Under an aluminium tray in a dry recorder housing hangs a 2.1 kg battery: 134 mm wide, 34 high and 186 long. Two ties hold it up against the 3 mm tray, but nothing keeps it from sliding lengthwise. Design the end stop; there is one at each end, so twelve a year.

Measure from the middle of the battery's length and from the tray's underside. The stop's face is at 95 mm, which leaves 2 mm for a squeezed foam pad, 30 high and 50 wide, stuck to the stop. The tray ends at 138 mm, and there is 70 mm clear below it. For a knock on deck take 10 g along the battery: 206 N on one stop. It must come off with hand tools.

The job is one upright face and one foot, which is a piece of angle. I saw 60 mm from 38.1 x 25.4 x 3.2 mm 6061 and drill two holes; bending a bracket from sheet would add a step for twelve parts.

The long leg hangs down. At 38.1 mm it backs the whole 30 mm pad and covers the battery's 34 mm end. The short leg lies under the tray and points away from the battery, so the nuts under it stay clear of the pad and can be reached. It ends at 120.4 mm, inside the tray's 138.

Two 4.5 mm holes for M4 are 40 mm apart and 15 mm from the heel.

The push acts about 19 mm below the tray, or 15.9 mm below the root of the leg: 206 x 15.9 = 3.3 N m. The section is 60 x 3.2² / 6 = 102 mm³, so the stress is 32 MPa, far below what 6061-T6 takes.

The part in FreeCAD (millimetres):

```python
"""Battery stop. Its short leg is screwed under the tray.

x runs down from the tray's underside, y away from the battery from the stop's face (95 mm from the battery's middle), and z across the tray from the
stop's middle.
"""

import FreeCAD as App
import Part
from FreeCAD import Vector

STOP_L = 60
STOP_SCREW = (20, 15)
BRACKET_W = 38.1
BRACKET_H = 25.4
BRACKET_T = 3.2
CLEARANCE = {3: 3.4, 4: 4.5, 5: 5.5, 6: 6.6, 8: 9, 10: 11}
X = Vector(1, 0, 0)

STOP_HOLES = [
    Part.makeCylinder(CLEARANCE[4] / 2, BRACKET_T, Vector(0, STOP_SCREW[1], side * STOP_SCREW[0]), X)
    for side in (-1, 1)
]

points = [(0, 0), (BRACKET_W, 0), (BRACKET_W, BRACKET_T), (BRACKET_T, BRACKET_T), (BRACKET_T, BRACKET_H), (0, BRACKET_H), (0, 0)]
profile = Part.Face(Part.makePolygon([Vector(x, y, -STOP_L / 2) for x, y in points]))
part = profile.extrude(Vector(0, 0, STOP_L))

result = part.cut(STOP_HOLES)
Part.show(result)
```
